Job: carry the thrust of a cable conduit, behind the calf, into two struts beside the leg.

Datum: the leg's middle at the ankle axis; y to the rear, z up.
- The struts' outer faces are 146 mm apart. Each strut is 34 mm wide, centred on y 0.
- Each strut takes two M5 screws in 7 mm sleeves, at (y 9, z 230) and (y −3, z 208). A sleeve bears 9 kN in shear.
- The conduit's socket stands upright at y 98. Its 12 mm shoulder rests on top at z 238. Its M8 stem is 26 mm long and must stand out 10 mm below, to hold a pulley fork.
- Thrust is 1.43 kN downward in use and 1.9 kN in a fault.
- Leave an oval free for the calf, 130 mm wide and reaching y 75.

It is worn, so mass counts. Twenty a year.

The thrust acts about 95 mm behind the struts, so each side has to resist turning as well as load. A U behind the calf does this, deepening into an ear 38 mm tall and 6 mm thick on each strut. In a fault, 950 N × 95 mm over sleeves 25 mm apart is 3.6 kN each, plus a share of the direct load; they bear 9 kN.

The back is 16 mm high, which leaves the stem its 10 mm, and 20 mm deep round an 8.2 mm hole. Taken as a straight beam of 152 mm, it sees 1430 × 152/4 = 54 N·m in use. On the 503 mm³ beside the hole that is 108 MPa; the U's twist and the hole's edge raise it to an estimated 155 MPa.

Inside, the corners have a 56 mm radius and clear the calf. The plan thins from 20 mm at the back to 6 mm at the ears, to save mass.

It is milled from 7075, for strength at low mass. The sleeve seats are reamed last, with the struts clamped on.

The part in FreeCAD (millimetres):

```python
"""Bridge. A U behind the calf that deepens into an ear at each strut; z = 0 is its top."""

import math
import FreeCAD as App
import Part
from FreeCAD import Vector

EYE_IN = 63
EYE_T = 5
EYE_OUT = EYE_IN + EYE_T
EYE_BOSS = 0.5
CHEEK_T = 4.5
FORK_OUT = EYE_OUT + EYE_BOSS + CHEEK_T
DOWEL_D = 7
BRIDGE_H = 16
EAR_T = 6
EAR_H = 38
EAR_FRONT = -11
EAR_BACK = 68
EAR_BLEND = 40
BRIDGE_BEND, BRIDGE_IN, BRIDGE_OUT = 32, 88, 108  # 155 MPa at the socket's hole at peak torque
BRIDGE_SCREWS = [(9, -8), (-3, -30)]  # from the bridge's top
CONDUIT_Y = (BRIDGE_IN + BRIDGE_OUT) / 2
STEM_HOLE = 8.2
SIDES = (1, -1)
LEAD_IN = 0.3


def polar(r, degrees, centre=(0, 0)):
    return Vector(centre[0] + r * math.cos(math.radians(degrees)), centre[1] + r * math.sin(math.radians(degrees)), 0)


def tangent_heading(a, b):
    """Heading of the line that leaves circle a and meets circle b. A circle is (x, y, r); a negative r is passed clockwise."""
    return math.degrees(math.atan2(b[1] - a[1], b[0] - a[0]) + math.asin((a[2] - b[2]) / math.dist(a[:2], b[:2])))


def belt(*circles):
    """The face inside a belt laid anticlockwise round circles; r = 0 is a sharp corner."""
    nexts = circles[1:] + circles[:1]
    headings = [tangent_heading(a, b) for a, b in zip(circles, nexts)]
    edges = []
    for k, (a, b) in enumerate(zip(circles, nexts)):
        before, after = headings[k - 1], headings[k]
        if a[2]:
            turn = (after - before) % 360 if a[2] > 0 else -((before - after) % 360)
            edges.append(Part.Arc(*(polar(a[2], before + turn * f - 90, a) for f in (0, 0.5, 1))).toShape())
        edges.append(Part.makeLine(polar(a[2], after - 90, a), polar(b[2], after - 90, b)))
    return Part.Face(Part.Wire(edges))


def horseshoe(half_width, back):
    """The bridge's plan out to one of its faces."""
    r = back - BRIDGE_BEND
    return belt((half_width, EAR_FRONT - 5, 0), (half_width - r, BRIDGE_BEND, r), (r - half_width, BRIDGE_BEND, r), (-half_width, EAR_FRONT - 5, 0))


def bridge_side():
    return belt((BRIDGE_OUT, 0, 0), (EAR_FRONT, 0, 0), (EAR_FRONT + 8, 8 - EAR_H, 8), (EAR_BACK, -BRIDGE_H - EAR_BLEND, -EAR_BLEND), (BRIDGE_OUT, -BRIDGE_H, 0))


part = horseshoe(FORK_OUT + EAR_T, BRIDGE_OUT).extrude(Vector(0, 0, -EAR_H))
part = part.cut(horseshoe(FORK_OUT, BRIDGE_IN).extrude(Vector(0, 0, -EAR_H)))

# the side view, stood up with its x along y and its y along z
side_face = bridge_side()
side_face.Placement = App.Placement(Vector(-2 * FORK_OUT, 0, 0), App.Rotation(Vector(1, 1, 1), 120))
part = part.common(side_face.extrude(Vector(4 * FORK_OUT, 0, 0))).removeSplitter()

for side in SIDES:
    inward = Vector(-side, 0, 0)
    for y, z in BRIDGE_SCREWS:
        spot = Vector(side * (FORK_OUT + EAR_T), y, z)
        part = part.cut(Part.makeCylinder(DOWEL_D / 2, 2 * EAR_T, spot, inward))
        part = part.cut(Part.makeCone(DOWEL_D / 2 + LEAD_IN, DOWEL_D / 2, LEAD_IN, spot, inward))

part = part.cut(Part.makeCylinder(STEM_HOLE / 2, 2 * EAR_H, Vector(0, CONDUIT_Y, -EAR_H)))

result = part
Part.show(result)
```
